A motor joint in a robot's forearm tilts the wrist through two parallel push-pull rods, and this lever turns the joint's torque into rod force. The joint's output face, the datum, has a 15 mm pilot bore, four M2.5 threads on a 32 mm circle, a 2 mm dowel on the same circle and a 9 mm bore in the middle. The rods turn on 5 mm sleeves, each held by an M3 x 10 screw, 26 mm to either side of the axis; their heads stand 5.2 mm above the lever. It swings 60 degrees each way at up to 19 N·m, inside a guard of 31 mm radius, whose rim stands 4.5 mm above the datum and lies under the rods. A year's production takes 100.

At 60 degrees the rods are 52 × cos 60 = 26 mm apart, so each carries 19 / 0.026 = 731 N. That load enters through a small sleeve seat, 5 mm wide and 1.5 mm deep: 731 / 7.5 = 97 MPa. The M3 screw behind it holds in only 3.3 mm of thread. Both speak for 7075 over a softer alloy. The sunk seat takes the side load, so the screw bears no shear.

The lever is milled from plate on both sides and anodised black. Its disc, 40 mm across, covers the bolt circle. Two ends 9 mm wide reach out to 30.5 mm, just inside the guard. At 5 mm thick it lifts the rods over the guard's 4.5 mm rim.

The rods sweep over the two M2.5 screws on the wrist's side, so all four heads are sunk 2.6 mm and lie just below the face. A 2 mm spigot centres the lever on the output, and a 9 mm hole continues the joint's bore, though no cable passes here.

The model, in CadQuery:

```python
"""Wrist crank."""

import cadquery as cq

CRANK_R = 26
CRANK_T = 5
ROD_PIN_D = 5
ROD_PIN_SUNK = 1.5
LINK_PCD = 32
PILOT = 15
BORE = 9
DOWEL = 2
SLIP = 0.04

LINK_SCREWS = 4
LINK_CLEAR = 2.9
LINK_HEAD = 4.5
UNDER_HEAD = 2.4
ROD_PIN_TAP = 3

crank = (
    cq.Workplane("XY")
    .circle(LINK_PCD / 2 + 4)
    .extrude(CRANK_T)
    .union(cq.Workplane("XY").slot2D(2 * CRANK_R + 9, 9).extrude(CRANK_T))
)
# the four inner corners where the arms meet the disc
crank = (
    crank.edges("|Z")
    .edges(cq.selectors.BoxSelector((-CRANK_R + 1, -5, -1), (CRANK_R - 1, 5, CRANK_T + 1)))
    .fillet(3.2)
)

# The spigot that enters the joint's output flange.
pilot = (
    cq.Workplane("XY")
    .circle((PILOT - SLIP) / 2)
    .extrude(-2)
    .faces("<Z")
    .chamfer(0.4)
)
crank = crank.union(pilot)

# The screw holes of a link that lies on a joint's output face.
crank = (
    crank.faces(">Z")
    .workplane(origin=(0, 0, CRANK_T))
    .polarArray(LINK_PCD / 2, 180 / LINK_SCREWS, 360, LINK_SCREWS)
    .cboreHole(LINK_CLEAR, LINK_HEAD + 0.5, CRANK_T - UNDER_HEAD)
)

# dowel, rod pins and bore
crank = (
    crank.faces(">Z")
    .workplane(origin=(0, 0, CRANK_T))
    .pushPoints([(LINK_PCD / 2, 0)])
    .hole(DOWEL)
    .faces(">Z")
    .workplane(origin=(0, 0, CRANK_T))
    .pushPoints([(CRANK_R, 0), (-CRANK_R, 0)])
    .cboreHole(ROD_PIN_TAP, ROD_PIN_D, ROD_PIN_SUNK)
    .faces(">Z")
    .workplane(origin=(0, 0, CRANK_T))
    .hole(BORE)
)

result = crank
```
